One side of a drone's landing gear, needed 200 times a year, stands on two rubber pads and carries the aircraft above a payload 280 mm long and 170 mm wide. From the ground under the aircraft's centre, x lengthwise, the pads are 60 mm long and 18 mm high at x = ±171, y = 215; the frame's sockets are at x = ±115.5, y = 112, with 18.4 mm bores from 361 to 392 mm up and a 5 mm cross pin at 372 mm, along y. Tubes of 18 mm from the opposite side arrive at x = ±206.5, y = 178, 140 mm up, to be joined for good, and a hard landing puts 700 N on each pad.

One bent tube makes both legs and the runner, so the only welds are those to the cross tubes. I use 18 × 1.5 mm 6061 tube, which welds well.

The pad's force acts 103 mm outboard and 55 mm lengthwise from the socket. On a leg that stood alone, that would make 82 N·m at the top, or 277 MPa on a section modulus of 296 mm³. T6 yields at about 275 MPa, so the cross tubes have to hold the legs together. Welding softens the tube beside them, and a hard landing is to be tested.

Bends have a 36 mm radius. Their outer side stretches by 9/36 = 25 %, more than T6 allows, so the tube must be bent soft and heat-treated to T6 afterwards.

Runner and legs lie in a plane that leans 18°, and a last bend turns each leg upright for its socket. The runner is straight where the pads sit and arches up by 17 mm in the middle. The pin holes are 5.8 mm, which leaves play for a welded frame to find all four pins.

CAD program (build123d, mm):

```python
"""Skid."""

from math import cos, radians, sin, tan
from build123d import *

PLATE_Z = 395
GEAR_D, GEAR_WALL, GEAR_BEND_R, TRACK, LEAN, SPLAY = 18, 1.5, 36, 430, 18, 23
SKID_CORNER_X = 257
ARCH_X = (87, 132)
ARCH_H = 18
LEG_TOP_Y = 112
PAD_T = 18
SOCKET_FLOOR = 3
LEG_PIN_HOLE = 5.8
GEAR_PIN_DROP = 23


def in_skid(x, h):
    """A point of the leaning plane in which a skid is bent."""
    return Vector(x, TRACK / 2 - h * sin(radians(LEAN)), PAD_T + GEAR_D / 2 + h * cos(radians(LEAN)))


LEG_H = (TRACK / 2 - LEG_TOP_Y) / sin(radians(LEAN))
KNEE = in_skid(SKID_CORNER_X - LEG_H * tan(radians(SPLAY)), LEG_H)
SKID_HALF = [in_skid(ARCH_X[0], ARCH_H), in_skid(ARCH_X[1], 0), in_skid(SKID_CORNER_X, 0), KNEE, Vector(KNEE.X, KNEE.Y, PLATE_Z - SOCKET_FLOOR)]
SKID_PATH = [Vector(-p.X, p.Y, p.Z) for p in SKID_HALF[::-1]] + SKID_HALF

with BuildPart() as skid:
    with BuildLine() as path:
        FilletPolyline(*SKID_PATH, radius=GEAR_BEND_R)
    with BuildSketch(Plane(SKID_PATH[0])):
        Circle(GEAR_D / 2)
        Circle(GEAR_D / 2 - GEAR_WALL, mode=Mode.SUBTRACT)
    sweep(path=path.wire())
    with Locations(*[(x, KNEE.Y, PLATE_Z - GEAR_PIN_DROP) for x in (KNEE.X, -KNEE.X)]):
        Cylinder(LEG_PIN_HOLE / 2, 2 * GEAR_D, rotation=(90, 0, 0), mode=Mode.SUBTRACT)

result = skid.part
```
